We need the pivot pins for a toggle clamp's locking bar. Take the middle of the pin as datum.

- In the middle is an eye 24 wide with two lined bushes, 8 bore and 10 long, one flush with each side. The eye turns on the pin.
- On both sides the locking bar carries the pin in round recesses of 8.15. They begin 12.3 to 13.5 from the middle and end at 32.3.
- Beyond 32.3 the bar is cut away: 76 long on one side, 20 on the other. The pin is laid into the longer window and pushed through sideways.

Each pin carries 3.5 kN, and the bushes run without oil, in rain and dust. The pin must not creep out, and a fitter must be able to take it out on site. With sixteen in each machine, we use 6,400 a year.

Shear is mild: 3,460 N over two sections of 49.6 mm² is 35 MPa. The bushes see 3,460 / (8 × 20) = 22 MPa. Bending asks more of the pin. Each bush passes on 1,730 N, 7 from the middle. As the pin bends, the first 5 or so of each recess carry this, up to 16 from the middle: 1,730 × 9 / 49.3 mm³ is 316 MPa. Even if the whole recess bore evenly, it would be 1,730 × 15.9 / 49.3 = 558 MPa. Cold-drawn C45 of this size yields at about 565 MPa, normalised C45 at only about 340, so the rod must be cold-drawn. For a good running surface it is ground to 7.93, and 0.01 of nickel all round, against rust, brings it to 7.95 for 0.05 of play.

It is 72 long, so it drops into the 76 window. A 0.8 chamfer at each end leads it through bushes and recesses.

A head on the trailing end could stay in the longer window and save a clip, but the pin could then not be ground straight through from plain rod. Instead, both ends have a groove of 6 diameter and 0.8 width for a DIN 6799 clip. The grooves start 32.6 from the middle, so the clips sit 0.3 outside the recesses, and 2.6 of pin is left beyond each. Both ends are alike, so the pin cannot go in the wrong way round.

The part in build123d (millimetres):

```python
"""Bar pin."""

from build123d import *

frame_count, frame_pitch = 8, 414
frame_xs = [(k - (frame_count - 1) / 2) * frame_pitch for k in range(frame_count)]
lug_w = 24
side_play = 0.3
running_play = 0.05
pin_d = 8
pin_length = 72
pin_lead = 0.8
locating_x, notch_play = frame_xs[frame_count // 2 - 1], 1.5
notch_sides = {x: lug_w / 2 + (side_play if x == locating_x else notch_play) for x in frame_xs}
knuckle_w = 20
knuckle_x = notch_sides[locating_x] + knuckle_w
keeper_groove_d = 6
keeper_groove_w = 0.8
keeper_x = knuckle_x + side_play


def rims(part, *ends):
    """The outer edges of a round piece's lowest (0) and highest (-1) face."""
    return [edge for end in ends for edge in part.faces().filter_by(Plane.XY).sort_by(Axis.Z)[end].outer_wire().edges()]


with BuildPart() as pin:
    Cylinder((pin_d - running_play) / 2, pin_length)
    chamfer(rims(pin, 0, -1), pin_lead)
    with BuildSketch(Plane.XZ):
        with Locations(*[(keeper_groove_d / 2, side * (keeper_x + keeper_groove_w / 2)) for side in (-1, 1)]):
            Rectangle(pin_d, keeper_groove_w, align=(Align.MIN, Align.CENTER))
    revolve(axis=Axis.Z, mode=Mode.SUBTRACT)

result = pin.part
```
